- Joins the two halves of a small gilded case, and is the last piece to go in; no heat may be used after plating.
- It runs through three brass barrels in line, all bored 1.6 mm: 3.3 mm, 6.3 mm and 3.3 mm long, with 0.1 mm of end play in total.
- The outer barrels belong to the lid, the middle one to the base. The lid must swing freely.
- Neither end may stick out, and the pin must not work loose.
- Load: 107 N across the middle barrel when the open lid is forced.
- One per case, 10,000 a year.

With no heat allowed, the pin has to hold by a press fit, and only in one outer barrel, so that the middle one can turn.

The shank is 1.5 mm across, which leaves 0.1 mm in the bores. The last 2.5 mm is upset and knurled to 1.7 mm and bites into the outer barrel through which the pin enters. With its 0.25 mm taper it stays within that barrel's 3.3 mm. The length is 13 mm, the sum of the barrels and the end play, so both ends finish flush. A 0.25 mm point leads it through the three bores.

Nickel silver wire is harder than the brass it runs in and does not rust. The load is shared by two sections: 107 / (2 x 1.77) = 30 MPa in shear, which is low for this wire. Bending governs, as the shank is loose in its bores. With the load spread evenly along the barrels, the moment is 107 x (6.3 + 2 x 3.3) / 8 = 173 N·mm, and on a section modulus of 0.331 mm³ that makes about 520 MPa. Annealed wire would bend and bind the lid, so the wire must be C77000 in spring temper, which yields at about 600 MPa. The margin is narrow, though the sum is a cautious one.

Cutting, pointing and upsetting from wire gives the thicker end without turning the shank down.

The model, in CadQuery:

```python
"""Hinge pin. Pointed at one end and knurled at the other; it is pressed in flush."""

import cadquery as cq

CENTRE_L = 6.3
OUTER_L = 3.3
END_PLAY = 0.1  # before plating, set by a spacer while the outer knuckles are soldered
PIN_D, PIN_POINT = 1.5, 0.25
KNURL_D, KNURL_L = 1.7, 2.5  # straight knurl that bites into one outer knuckle
HINGE_L = CENTRE_L + END_PLAY + 2 * OUTER_L
PIN_PROFILE = [(0, 0), (PIN_D / 2 - PIN_POINT, 0), (PIN_D / 2, PIN_POINT), (PIN_D / 2, HINGE_L - KNURL_L - PIN_POINT),
               (KNURL_D / 2, HINGE_L - KNURL_L), (KNURL_D / 2, HINGE_L), (0, HINGE_L)]

result = cq.Workplane("XZ").polyline(PIN_PROFILE).close().revolve(360, (0, 0, 0), (0, 1, 0))
```
